- Carries a robot's forearm on the output of its elbow drive; the same piece must serve left and right arms.
- Datum: where elbow axis and forearm axis cross.
- Drive output: face 34.5 mm to one side, looking outward; 46 mm flange, 18 mm spigot, six M4 threads on a 34 mm circle, 6 mm pin 14.5 mm from the centre.
- Forearm tube: its end flange is 88 mm down, 66 mm across, with three M4 clearance holes on a 58 mm circle.
- The upper arm turns between them and needs 47 mm round the elbow axis.
- A 4.5 mm cable comes out through the middle of the drive's output and enters the tube near its middle.
- The forearm's cover takes two M3 screws, 84 mm down and 33 mm behind the forearm axis: one 2 mm toward the drive's output face, the other 10 mm away from it.
- Loads: 54 N m peak about the elbow, 10 N m sideways.
- Yearly number: 40.

The forearm hangs from one side only, so the bracket is an L with a leg up to the drive and a foot on the tube. I mill it from solid 6061. Foot and leg are outlined and drilled while the block is still stiff, and the inside is cleared last.

Both are 8 mm thick. The leg ends in a round head of 23 mm radius that matches the drive's flange, and narrows to 28 mm below it. There the drive's peak of 54 N m gives 54,000 / 1,045 = 52 MPa, and 10 N m sideways gives 33 MPa. As twist in the foot's root, the peak gives at most 54,000 / 490 = 110 MPa.

The foot widens to 66 mm to take three M4 threads for the tube, with a 22 mm hole for the cable. Its top stays 80 mm from the elbow axis, clear of the upper arm. M3 threads in both side edges let one piece serve either arm.

CAD program (CadQuery, mm):

```python
"""Elbow bracket. Hangs on the elbow drive's output and carries the forearm's tube.

The origin is on the forearm axis at the foot's underside, 88 mm below the elbow axis; z points up, x toward the drive's output face.
"""

import math
import cadquery as cq

CLEAR = {2: 2.4, 2.5: 2.9, 3: 3.4, 4: 4.5, 5: 5.5}
PITCH = {2: 0.4, 2.5: 0.45, 3: 0.5, 4: 0.7, 5: 0.8}
FLANGE_DOWEL = (6, 12)
SHIELD_T = 2.5

ARM_DRIVE = dict(long=24, bolts=6, out_pcd=34, out_bolt=4, flange=4, plate=8)
SPIGOT_D = 18
FLANGE_DOWEL_AT = (0, 14.5)
DRIVE_MID = ARM_DRIVE["plate"] / 2 + ARM_DRIVE["long"] + SHIELD_T + ARM_DRIVE["flange"]  # from an output face to the middle of the plate that carries the drive
BRACKET_T = 8
HUB_R = 23
FOREARM_FOOT_Z = -88
ELBOW_BRACKET_HALF = 14
FOREARM_FLANGE = (66, 5)
FOREARM_PCD = 58
ELBOW_BRACKET_ROOT, ELBOW_BRACKET_BLEND, ELBOW_BRACKET_BORE = 4, 9, 22
FOREARM_SCREW_X = (-10, 2)


def tap(d, depth):
    """A blind thread along +y, with the tap drill three pitches deeper."""
    core, end = (d - PITCH[d]) / 2, depth + 3 * PITCH[d]
    return (
        cq.Workplane("XY")
        .polyline([(0, 0), (d / 2, 0), (d / 2, depth), (core, depth), (core, end), (0, end + 0.6 * core)])
        .close()
        .revolve(360, (0, 0), (0, 1))
    )


def elbow_foot():
    r, half, x = FOREARM_FLANGE[0] / 2, ELBOW_BRACKET_HALF, DRIVE_MID - ELBOW_BRACKET_ROOT
    side = [(DRIVE_MID + BRACKET_T, half), (x - 5, half), (x - 11, r), (-r / 2, r), (-r - 3, half)]
    return (
        cq.Workplane("XY")
        .polyline(side + [(u, -v) for u, v in side[::-1]])
        .close()
        .extrude(BRACKET_T)
        .edges("|Z and (not >X)")
        .fillet(ELBOW_BRACKET_BLEND)
        .faces(">Z")
        .workplane(origin=(0, 0, BRACKET_T))
        .hole(ELBOW_BRACKET_BORE)
        .polarArray(FOREARM_PCD / 2, 60, 360, 3)
        .hole(4)
    )


def elbow_leg():
    """A strip up to a round end, with the holes for the drive's output flange."""
    half, hub_z = ELBOW_BRACKET_HALF, -FOREARM_FOOT_Z
    neck_z = hub_z - math.sqrt(HUB_R**2 - half**2)
    return (
        cq.Workplane("YZ", origin=(DRIVE_MID, 0, 0))
        .moveTo(-half, 0)
        .lineTo(half, 0)
        .lineTo(half, neck_z)
        .threePointArc((0, hub_z + HUB_R), (-half, neck_z))
        .close()
        .extrude(BRACKET_T)
        .edges("|X and (not <Z)")
        .fillet(ELBOW_BRACKET_BLEND)
        .faces(">X")
        .workplane(origin=(DRIVE_MID + BRACKET_T, 0, hub_z))
        .hole(SPIGOT_D)
        .pushPoints([FLANGE_DOWEL_AT])
        .hole(FLANGE_DOWEL[0])
        .polarArray(ARM_DRIVE["out_pcd"] / 2, 0, 360, ARM_DRIVE["bolts"])
        .hole(CLEAR[ARM_DRIVE["out_bolt"]])
    )


t, r = BRACKET_T, FOREARM_FLANGE[0] / 2

# the fillet in its corner
root = ELBOW_BRACKET_ROOT
corner = (
    cq.Workplane("XZ", origin=(DRIVE_MID - root, 0, t + root))
    .moveTo(0, -root)
    .lineTo(root, -root)
    .lineTo(root, 0)
    .threePointArc((root * math.sqrt(0.5), -root * math.sqrt(0.5)), (0, -root))
    .close()
    .extrude(ELBOW_BRACKET_HALF, both=True)
)

bracket = elbow_foot().union(elbow_leg()).union(corner)
for x in FOREARM_SCREW_X:  # both edges, so that one bracket serves either arm
    thread = tap(3, 8).translate((x, -r, t / 2))
    bracket = bracket.cut(thread).cut(thread.mirror("XZ"))

result = bracket
```
